One half of a toy rover's gearbox, needed 100,000 times a year, closes on the left shell at y = 0 and joins the front frame to the cross shaft. From that shaft's axis (x rearward, y outward, z up) it holds a 4 mm eyelet barrel with its flange seated at y = 15.65, a 3 mm countershaft at x −11.5, z 7 ending at y 17.5 with a gear thrusting outward at y 15.1, gears of 10.9 mm radius on both shafts, and half of a motor with axis y 0, z 7, front at x −24, 25 mm long, 20.1 mm wide and 15.1 mm over its flats. Round bosses stand on the motor's ends, 6.15 mm wide and 1.7 mm long in front, 10 mm wide and 2.3 mm long at the tail, and two tags on its upper flat at x −47, y ±4. The left shell offers a 1.7 mm locating hole at x −24.4, z −9.3 and takes 3 × 12 screws from this side at (3.2, 15.3), (10, −12) and (−22, −7); the frame's foot lies at z 19.5 with its screw at x −5.3, y 21.5, a hinge part starts at y 24.7, with a foot that reaches in to y 18.7 and swings past the case's rear, and the eyelet passes 26 N.

The shell is both a gear case and a hinge bracket. Moulded in ABS with 1.2 mm walls, it takes one slide.

It is 18.5 mm deep, so a 12 mm screw from the outside would never reach the left shell. The heads sit in 6.2 mm wells that leave 3 mm of floor, and 9 mm of screw goes across. A 1.6 mm dowel finds the locating hole.

The hinge's 26 N acts about 20 mm below the frame's foot, a moment of some 510 N mm. The ribbed flange is 11.5 mm long. It bears at heel and toe, and with 5 mm from screw to toe the one screw sees about 100 N.

A boss stands 0.05 mm from the thrusting gear, so that gear runs on a defined face. Crush ribs hold the eyelet without a tight bore. The motor bay's flat roof stops the can turning, and a window in its side lets heat out.

CAD program (CadQuery, mm):

```python
"""Right shell. Drawn about the cross shaft with the parting at z = 0: z is the brief's y, outward, and y points down.
The Y constants, all but MOTOR_TAG_Y, count from the vehicle's middle, which lies 3.5 mm outward of the parting."""

from math import radians, sqrt, tan
import cadquery as cq

DRAFT = 1  # degrees, in the window and the notch round the motor's tags; the tall walls have half of it
LEAN = tan(radians(DRAFT / 2))  # the least draft, on walls and ribs and in bores
RIB_PLAY = 0.04
CRUSH_R = 0.4
CLEAR = 3.2  # holes for the 3 mm tapping screws
MOUTH = 0.3  # lead-in of bores and pins
CENTRES = 82.8  # front axle to cross shaft
HINGE_Z = -18
HINGE_X = sqrt(CENTRES**2 - HINGE_Z**2)
POST_X = 75.5
POST_Y = 18
WELL_UNDER = 1.5
EYELET_D = 4
EYELET_BITE = 0.07  # light, to spare the thin hubs: each flange is shut in by its neighbour on the shaft
MOUNT_X, MOUNT_Z = POST_X - HINGE_X, WELL_UNDER - HINGE_Z  # a post's foot, from the cross shaft
MOUNT_FROM, MOUNT_TO, MOUNT_T, MOUNT_L, MOUNT_RIB, MOUNT_RIB_H = MOUNT_X - 6.5, MOUNT_X + 5, 2, 6, 1.3, 3.5
GEAR_MODULE, SMALL_GEAR, BIG_GEAR = 0.5, 12, 42  # module and tooth counts
GEAR_CENTRES = GEAR_MODULE * (SMALL_GEAR + BIG_GEAR) / 2
COUNTER_Z = 7  # countershaft and motor lie above the cross shaft, close under the deck
COUNTER_X = -sqrt(GEAR_CENTRES**2 - COUNTER_Z**2)
MOTOR_Y = -3.5
MOTOR_FACE = -24
MOTOR_L = 25
MOTOR_FLATS = 15.1
MOTOR_NOSE = (6.15, 1.7)
MOTOR_TAIL = (10, 2.3)
MOTOR_TAG_Y = 4
CROWN_HUB_D = 4.8
THRUST_PLAY = 0.05  # the pinion pushes the crown toward the right shell, so the play is on the left
SECOND_Y = (4.3, 6.6, 11.6)
COUNTER_D = 3
COUNTER_L = 28
BOX_Y, BOX_R, BOX_WALL, BOX_BOSS_Y, BOX_CORNER, BOX_RIDGE = 15, 12.5, 1.2, 12.15, (-26.4, -11.3), (12.5, 11.5, 2.5)
BOX_SCREWS = [(3.2, 15.3), (10, -12), (-22, -7)]
BOX_FLOOR, BOX_WELL_D, BOX_TOWER_R = 3, 6.2, 4.4  # the screws' heads lie in wells of the right shell
BULKHEAD, MOTOR_PLAY, MOTOR_WINDOW = MOTOR_FACE + 1.1, 0.2, (-37, -30.5, -0.5, 9)
SKID_X, SKID_Z = -41, -4.4  # before this point the housing's underside slopes up as a skid
BOX_DOWEL, DOWEL_D, DOWEL_L = (-24.4, -9.3), 1.6, 2.5


def outline(points):
    """A closed outline on the parting face, its points given as x and height above the cross shaft. A third number rounds that corner."""
    points = [(cq.Vector(x, -z), radius) for x, z, *radius in reversed(points)]
    face = cq.Face.makeFromWires(cq.Wire.makePolygon([point for point, _ in points], close=True))
    for point, radius in points:
        if radius:
            corner = min(face.Vertices(), key=lambda v: (v.Center() - point).Length)
            face = face.fillet2D(radius[0], [corner])
    return cq.Workplane("XY").add(face.outerWire()).toPending()


def oblong(z, x0, x1, y0, y1):
    return cq.Workplane("XY", origin=((x0 + x1) / 2, (y0 + y1) / 2, z)).rect(x1 - x0, y1 - y0)


def disc(z, d, at=(0, 0)):
    return cq.Workplane("XY", origin=(*at, z)).circle(d / 2)


def lead_in(z, d, at=(0, 0)):
    """A 45 degree mouth that starts with diameter d at height z and narrows upward."""
    return cq.Solid.makeCone(d / 2, d / 2 - 0.8, 0.8, cq.Vector(*at, z), cq.Vector(0, 0, 1))


def cored_hole(z, way, d, depth, at):
    """A drafted hole of mean diameter d in the face at z; way points into the material."""
    return cq.Solid.makeCone((d + depth * LEAN) / 2, (d - depth * LEAN) / 2, depth, cq.Vector(*at, z), cq.Vector(0, 0, way))


def ribbed_seat(d, bite, length, ribs=6, play=RIB_PLAY):
    """A close bore with crush ribs, for a round part of diameter d."""
    crush = cq.Workplane("XY").polarArray((d - bite) / 2 + CRUSH_R, 90, 360, ribs).circle(CRUSH_R).extrude(length)
    return disc(0, d + play).extrude(length).cut(crush)


def mount_flange(z):
    """A ribbed flange that stands on the face at z and lies flat under a frame's well. Its heel and toe bear there, so one screw holds the hinge's moment."""
    under = MOUNT_Z - MOUNT_T
    flange = oblong(z, MOUNT_FROM, MOUNT_TO, -MOUNT_Z, -under).extrude(MOUNT_L, taper=DRAFT / 2)
    slope = [(under + 0.5, 0), (under - MOUNT_RIB_H, 0), (under - 0.6, MOUNT_L - 0.3), (under + 0.5, MOUNT_L - 0.3)]
    wedge = cq.Workplane("YZ").polyline([(-y, z + h) for y, h in slope]).close().extrude(BOX_R, both=True)
    for x in (MOUNT_FROM + 0.1, MOUNT_TO - 0.1 - MOUNT_RIB):
        rib = oblong(z, x, x + MOUNT_RIB, -(under + 1), -(under - MOUNT_RIB_H - 1)).extrude(MOUNT_L, taper=DRAFT / 2)
        flange = flange.union(rib.intersect(wedge))
    return flange


depth, housing = BOX_Y - MOTOR_Y, BOX_Y + MOTOR_Y
inside = depth - BOX_WALL
seat = SECOND_Y[2] + THRUST_PLAY
screws = [(x, -z) for x, z in BOX_SCREWS]
counter = (COUNTER_X, -COUNTER_Z)


def case_outline():
    """The gear case on the parting face."""
    front = BULKHEAD - BOX_WALL
    top = MOUNT_Z + depth * LEAN  # with its draft it meets the mounting flange
    return outline([(MOUNT_TO + 0.2, top), (front, top, 9), (front, BOX_CORNER[1]), (COUNTER_X, -BOX_R), (BOX_R, -BOX_R, 6), BOX_RIDGE])


def bay_outline(wall, rear):
    """The motor's bay on the parting face, grown by a wall. Its roof keeps the can from turning, and its floor is the skid."""
    tail, high = MOTOR_FACE - MOTOR_L - MOTOR_PLAY - wall, MOTOR_FLATS / 2 + 0.15 + wall
    floor = SKID_Z + BOX_WALL - wall
    corners = [(rear, COUNTER_Z + high), (tail, COUNTER_Z + high, wall), (tail, COUNTER_Z - high, wall), (SKID_X, floor), (rear, floor)]
    return outline([corner if wall else corner[:2] for corner in corners])


def shell_room():
    """The hollow of a gearbox shell: gear case, motor bay with its seats, the notch round the motor's tags and the screws' holes."""
    tail = MOTOR_FACE - MOTOR_L - MOTOR_PLAY
    room = case_outline().offset2D(-BOX_WALL).extrude(depth - BOX_WALL, taper=DRAFT / 2)
    boss = BOX_WELL_D / 2 + 1
    for at in screws:
        room = room.cut(cq.Solid.makeCone(boss, boss + depth * LEAN, depth, cq.Vector(*at, 0), cq.Vector(0, 0, 1)))
    x, y = screws[-1]
    room = room.cut(oblong(depth, BOX_CORNER[0], x + 1, y, 1 - BOX_CORNER[1]).extrude(-depth, taper=DRAFT / 2))  # ties that boss to the corner
    room = room.union(bay_outline(0, MOTOR_FACE + MOTOR_PLAY).extrude(housing - BOX_WALL, taper=DRAFT / 2))
    room = room.union(oblong(0, tail + 0.2, tail + 4.5, -(COUNTER_Z + MOTOR_FLATS), -COUNTER_Z).extrude(MOTOR_TAG_Y + 2, taper=DRAFT))
    for start, d in ((MOTOR_FACE - 1, MOTOR_NOSE[0]), (tail - 2, MOTOR_TAIL[0])):  # seats of the motor's nose and tail
        room = room.union(cq.Workplane("YZ", origin=(start, -COUNTER_Z, 0)).circle((d + 0.1) / 2).extrude(3))
    for at in screws:
        room = room.union(cored_hole(0, 1, CLEAR, BOX_FLOOR, at))
    return room


shell = case_outline().extrude(depth, taper=DRAFT / 2)
shell = shell.union(bay_outline(BOX_WALL, BULKHEAD + 3).extrude(housing, taper=DRAFT / 2))
x, y = screws[-1]
shell = shell.union(oblong(0, BOX_CORNER[0], x, y - BOX_TOWER_R, -BOX_CORNER[1]).extrude(depth, taper=DRAFT / 2))
for at in screws[:-1]:
    shell = shell.union(disc(0, 2 * BOX_TOWER_R, at).extrude(depth, taper=DRAFT / 2))
shell = shell.union(mount_flange(depth))
shell = shell.cut(shell_room())
left, right, low, high = MOTOR_WINDOW  # lets the motor's heat out
shell = shell.cut(oblong(housing, left, right, -high, -low).extrude(-BOX_WALL, taper=DRAFT))
shell = shell.union(disc(inside, 6.6).extrude(-(BOX_Y - BOX_WALL - BOX_BOSS_Y)))
shell = shell.union(disc(inside, CROWN_HUB_D - 0.2, counter).extrude(-(BOX_Y - BOX_WALL - seat)))
shell = shell.cut(ribbed_seat(EYELET_D, EYELET_BITE, depth))
shell = shell.cut(disc(0, COUNTER_D + 0.05, counter).extrude(COUNTER_L / 2 + 0.1 - MOTOR_Y))
shell = shell.cut(lead_in(BOX_BOSS_Y - MOTOR_Y, EYELET_D + 2 * MOUTH))
shell = shell.cut(lead_in(seat - MOTOR_Y, COUNTER_D + 2 * MOUTH, counter))
for at in screws:
    shell = shell.cut(cored_hole(depth, -1, BOX_WELL_D, depth - BOX_FLOOR, at))
dowel = disc(0, DOWEL_D, (BOX_DOWEL[0], -BOX_DOWEL[1])).extrude(-DOWEL_L).faces("<Z").edges().chamfer(MOUTH)
shell = shell.union(dowel)
screw_hole = (
    cq.Workplane("XZ", origin=(MOUNT_X, -(MOUNT_Z - MOUNT_T - 1), POST_Y - MOTOR_Y))
    .circle(CLEAR / 2)
    .extrude(MOUNT_T + 2)
)
shell = shell.cut(screw_hole)

result = shell
```
